Each of the two thumb sticks on a radio transmitter gets a bright trim ring round its well. That makes 80,000 a year, and they must look like metal and cost little.

Datum: the stick's axis and the level floor of the seat in the ABS case.
- The seat is 57.6 mm in diameter, with a flat side 26.9 mm from the axis, toward the screen.
- A collar, 43.5 mm in diameter and 2.3 mm high, stands round the well inside the seat. Its raw top edge should not catch the eye.
- The ring is fixed for good from the front and sees no load but thumbs brushing over it.
- The left and right seats are the same shape, turned by 180°.

Turned aluminium would look right but costs a machining cycle for each of 80,000 rings. ABS takes chrome plating well, so the ring is moulded and then plated, and glued into its seat.

The bore is 43.7 mm at the floor and slips over the 43.5 mm collar, which centres the ring. At 2.5 mm high it stands 0.2 mm above the collar, so the raw edge lies sunk behind bright metal. The outside is 57 mm at the foot, leaving 0.3 mm all round in the seat. Above a 0.5 mm rim it slopes in to 49.5 mm, so thumbs slide over it.

A flat 26.6 mm from the axis fits the seat's flat side and stops the ring from being glued in askew. Since the seats differ only by half a turn, one ring serves both sides. The flat leans by 2° and the bore tapers slightly, so the piece leaves a plain two-part mould.

The model, in FreeCAD:

```python
"""Gimbal ring."""

import math

import FreeCAD as App
import Part
from FreeCAD import Vector

RING_D, RING_FACE_D, RING_BORE, RING_HIGH, RING_FLAT = 57, 49.5, 43.6, 2.5, 26.6


def prism(points, direction):
    """A prism over a polygon of (x, z) points, from the plane y = -40."""
    corners = [Vector(x, -40, z) for x, z in points]
    return Part.Face(Part.makePolygon(corners + corners[:1])).extrude(direction)


def turned(*points):
    """A body round Z from its profile of (radius, z) points."""
    corners = [Vector(r, 0, z) for r, z in points]
    face = Part.Face(Part.makePolygon(corners + corners[:1]))
    return face.revolve(Vector(0, 0, 0), Vector(0, 0, 1), 360)


ring = turned((RING_BORE / 2 + 0.05, 0), (RING_D / 2, 0), (RING_D / 2 - 0.02, 0.5), (RING_FACE_D / 2, RING_HIGH), (RING_BORE / 2, RING_HIGH))
flat_top = -RING_FLAT + 4 * math.tan(math.radians(2))
ring = ring.common(prism([(-RING_FLAT, 0), (40, 0), (40, 4), (flat_top, 4)], Vector(0, 80, 0)))  # the flat toward the screen clocks it

result = ring.removeSplitter()
Part.show(result)
```
